- Lower half of a washing drone's belly housing. It covers the lance drive and valve, and the supply hose is tied to it.
- It must drop straight down with lance and water pipe still fitted.
- Axes: x = 0 mid-plane, nose toward -y, z up from the ground.
- Lid: seam z 180, 138 mm wide, y -64 to 80, with a 36 mm snout to y -85. Its 2.9 mm screw bosses are at ±55, y -42 and 66. Its lip reaches 2 mm down inside the tub's rim, up to 3.2 mm in from the outline, and a 20 mm tongue closes the rear wall above the water pipe.
- Lance: 20 mm wide; at the snout it sweeps from about z 97 to 182.
- Water pipe: leaves through the rear at x 39, z 148; 19.6 mm over its hexagon's corners.
- Inside, the valve reaches down to z 108.
- Hose strap: goes round a 4 mm pin, 26 mm long, across x at y -8, z 100. It may pull down with 100 N.
- Wet inside and out; water must run off.
- 100 a year.

The hose pull decides this shell. A bare 2 mm floor would sag, so the pin sits in a solid block with a pocket for the strap, and two ribs of 2.4 mm run from the block to both side walls. The pin has 0.3 mm of play in a hole that is open at both ends, so it is glued in; loose, it could slide out and let the hose go. Each rib takes 50 N. Beside the block it is 13 mm high: 25 N x 55 mm / 68 mm³ = 20 MPa, with the floor's help left out.

Sintered PA12 allows the pocket, ribs and screw lugs in one piece without tooling.

The lance slot is 22 mm wide and the pipe slot 21 mm. Both are open at the rim, so the tub drops clear of either.

Screws go up through 4 mm lugs under the rim, each braced to the wall by a web. Below each, a 7 mm hole in the floor lets the driver in and the water out. The ribs shut off the bays beside the block, so each has a 3 mm drain of its own.

CAD program (CadQuery, mm):

```python
"""Housing tub."""

import cadquery as cq

LANCE_Z = 148
PIN_D = 4
BOX_Z = 93
BOX_SEAM = 180
BOX_R = 14
TUB_WALL = 1.6
BOX_PLAN = [(18, -64), (69, -55), (69, 80)]
SNOUT_X, SNOUT_Y, SLOT_W, SLOT_Z = 18, -85, 22, (96.5, 186)
TUB_SCREWS = [(55, -42), (55, 66)]
TUB_LUG = 4
INLET_SLOT = 21
ANCHOR_Y, ANCHOR_Z = -8, 100  # hose strap, just behind the mass centre
WATER_X = 39
SIDES = (1, -1)
CLEAR = {2.2: 2.5, 2.9: 3.3, 3: 3.4, 4: 4.5}


def both(points):
    """The points and their mirror images across x = 0."""
    return [(s * x, y) for x, y in points for s in SIDES]


def level(z):
    return cq.Workplane("XY", origin=(0, 0, z))


def station(y):
    """The x-z plane at y; it looks forward."""
    return cq.Workplane("XZ", origin=(0, y, 0))


def block(x, y, z):
    """A box between three pairs of faces."""
    return cq.Workplane("XY", origin=(x[0], y[0], z[0])).box(
        x[1] - x[0], y[1] - y[0], z[1] - z[0], centered=False
    )


def mirrored(half):
    return half + [(-x, y) for x, y in reversed(half)]


def span(size):
    return -size / 2, size / 2


def plan(z, inset=0):
    """The symmetric main body with round corners, from height z to the seam."""
    outline = level(z).polyline(mirrored(BOX_PLAN)).close()
    if inset:
        outline = outline.offset2D(-inset, "intersection")
    return outline.extrude(BOX_SEAM - z).edges("|Z").fillet(BOX_R - inset)


def snout(z, inset=0):
    return (
        block(span(2 * (SNOUT_X - inset)), (SNOUT_Y + inset, -45), (z, BOX_SEAM))
        .edges("|Z")
        .fillet(6 - inset)
    )


def lance_slot():
    return (
        block(span(SLOT_W), (SNOUT_Y - 1, SNOUT_Y + 15), SLOT_Z)
        .edges("|Y")
        .fillet(5)
    )


def make_housing_tub():
    """Four screws, reached through its drains, let it drop clear of lance and inlet while both stay fitted."""
    wall, back = BOX_PLAN[1][0] - 1, BOX_PLAN[2][1]
    floor = BOX_Z + 2
    tub = (
        plan(BOX_Z).faces("<Z").edges().fillet(5.5)
        .union(snout(BOX_Z).faces("<Z").edges().fillet(5.5))
        .cut(plan(floor, TUB_WALL).faces("<Z").edges().fillet(3.8))
        .cut(snout(floor, TUB_WALL).faces("<Z").edges().fillet(3.8))
        .cut(lance_slot())
    )

    for x, y in TUB_SCREWS:
        gusset = (
            station(y)
            .polyline([
                (x + 3.4, BOX_SEAM - 2.5),
                (wall, BOX_SEAM - 2.5),
                (wall, BOX_SEAM - 16),
                (x + 3.4, BOX_SEAM - 8),
            ])
            .close()
            .extrude(2, both=True)
        )
        lug = (
            level(BOX_SEAM).center(x, y).circle(8 / 2).extrude(-TUB_LUG)
            .union(block((x, wall - 4), (y - 4, y + 4), (BOX_SEAM - TUB_LUG, BOX_SEAM)))
            .union(gusset)
        )
        tub = tub.union(lug).union(lug.mirror("YZ"))
    screws = both(TUB_SCREWS)
    tub = tub.cut(level(BOX_SEAM).pushPoints(screws).circle(CLEAR[2.9] / 2).extrude(-TUB_LUG))
    tub = tub.cut(level(BOX_Z).pushPoints(screws).circle(7 / 2).extrude(3))

    inlet = cq.Workplane("XZ", origin=(WATER_X, back, LANCE_Z)).circle(INLET_SLOT / 2).extrude(3)
    tub = tub.cut(inlet).cut(
        block([WATER_X + x for x in span(INLET_SLOT)], (back - 3, back), (LANCE_Z, BOX_SEAM))
    )

    # pocket for the hose strap, between two ribs that lead its pull to the walls
    tub = tub.union(
        block(span(26), (ANCHOR_Y - 13, ANCHOR_Y + 13), (BOX_Z + 1, BOX_Z + 17))
        .edges("|Z")
        .fillet(4)
    )
    rib = mirrored([(wall - 3, BOX_Z + 1), (wall, BOX_Z + 4), (wall, BOX_Z + 7), (13, BOX_Z + 14)])
    for s in SIDES:
        tub = tub.union(station(ANCHOR_Y + s * 9).polyline(rib).close().extrude(1.2, both=True))
    tub = tub.cut(
        block(span(16), (ANCHOR_Y - 11, ANCHOR_Y + 11), (BOX_Z, BOX_Z + 15))
        .edges("|Z")
        .fillet(2)
    )
    pin = cq.Workplane("YZ", origin=(-14, ANCHOR_Y, ANCHOR_Z)).circle((PIN_D + 0.3) / 2).extrude(28)
    drains = level(BOX_Z).pushPoints(both([(18, ANCHOR_Y)])).circle(3 / 2).extrude(3)
    return tub.cut(pin).cut(drains)


result = make_housing_tub()
```
